A needle valve has to stand clear of the gas regulator that feeds it, so that fingers can get round its knob. This part joins the two. Distances are from the regulator's axis, along the outlet.

- The regulator's Rc1/4 port has its mouth at 29 mm. A stud's tip comes tight about 8.5 mm deep.
- The valve ends in an R1/4 stud, of which about 7 mm should be engaged. Its gas hole opens in the stud's tip.
- The valve's knob is 24 mm across, centred 28.3 mm beyond that tip. It needs at least 15 mm of room to the regulator's rim, which is at 34.3 mm. The rim begins 10.5 mm from the outlet's axis, on the knob's side, and this part has to turn beneath it.
- The gas is CO2 at up to 9 bar, and the way through should have at least 10 mm².
- A spanner has to fit, and both joints get thread sealant.

The knob's room decides the length. The valve's tip has to sit at 33 mm or more, and a hexagon 11.5 mm long, starting at 30.5 mm, puts it at 34.7. That gives the fingers 16.7 mm.

The part is turned from 16 mm brass hexagon bar, which serves directly as the spanner's grip. Its corners reach 9.2 mm from the outlet's axis, so they pass beneath the rim with 1.3 mm to spare, and the last 7.7 mm of its length stand out beyond the rim for the spanner. One end is an R1/4 stud, the other an internal thread of the same size, 7.3 mm long.

That thread runs out in a relief, 13.4 mm wide and 2.2 mm long, so the tap has room and the valve's tip stays off the floor. A 5 mm bore joins the two ends with 20 mm².

The wall is thin: 1.3 mm between relief and flats. At 9 bar that means only about 5 MPa, but a taper stud driven hard could spread it. The valve is therefore tightened gently, to about 8 N m, and the sealant closes the joint.

The model, in CadQuery:

```python
"""Outlet adapter. z = 0 at the hexagon's inner end, 30.5 mm from the regulator's axis, and z runs outward along the outlet."""

from math import cos, radians, tan
import cadquery as cq

PIPE_QUARTER = (13.16, 1.337)  # diameter and pitch of R1/4 of ISO 7-1, which seals in the thread
PIPE_TAPER, GAUGE_LENGTH = 1 / 16, 6  # a stud has its nominal diameter this far from its tip
BREAK = 0.3
BODY_D = 58
PORT_GRIP = 8.5  # depth of a stud's tip when it is tight, give or take half a turn
TIP_AT = BODY_D / 2 - PORT_GRIP
ADAPTER_AT, ADAPTER_AF, ADAPTER_L = 30.5, 16, 11.5
ADAPTER_STUD, ADAPTER_BORE = ADAPTER_AT - TIP_AT, 5
ADAPTER_DRILL = 9.5
ADAPTER_RELIEF = (13.4, 2.2)


def turned(*outline):
    """A solid about Z from (diameter, z) corners, closed along the axis."""
    corners = [(0, outline[0][1]), *outline, (0, outline[-1][1])]
    return (
        cq.Workplane("XZ")
        .polyline([(d / 2, z) for d, z in corners])
        .close()
        .revolve(360, (0, 0), (0, 1))
    )


def hexagon(flats, low, high):
    """A length of hexagon bar with both ends chamfered at 30 degrees."""
    corners = flats * 1.2
    drop = (corners - flats + BREAK) / 2 * tan(radians(30))
    return (
        cq.Workplane("XY", origin=(0, 0, low))
        .polygon(6, flats / cos(radians(30)))
        .extrude(high - low)
        .intersect(turned((flats - BREAK, low), (corners, low + drop), (corners, high - drop), (flats - BREAK, high)))
    )


def thread_d(thread, along):
    """A male thread's diameter this far from its tip."""
    return thread[0] + PIPE_TAPER * (along - GAUGE_LENGTH)


def stud(thread, tip, shoulder):
    """Outline of a male thread from its chamfered tip to the relief at its shoulder."""
    pitch, length = thread[1], shoulder - tip
    ramp, end = 0.7 * pitch, length - 1.1 * pitch
    first, last = thread_d(thread, ramp), thread_d(thread, end - ramp)
    corners = [(first - 2 * ramp, 0), (first, ramp), (last, end - ramp), (last - 2 * ramp, end), (last - 2 * ramp, length)]
    return [(d, tip + along) for d, along in corners]


d, floor, (relief_d, relief_l) = PIPE_QUARTER[0], ADAPTER_L - ADAPTER_DRILL, ADAPTER_RELIEF
adapter = (
    turned(*stud(PIPE_QUARTER, -ADAPTER_STUD, 0))
    .union(hexagon(ADAPTER_AF, 0, ADAPTER_L))
    .cut(turned((ADAPTER_BORE, -ADAPTER_STUD), (ADAPTER_BORE, floor), (relief_d, floor), (relief_d, floor + relief_l), (d, floor + relief_l), (d, ADAPTER_L)))
)

result = adapter
```
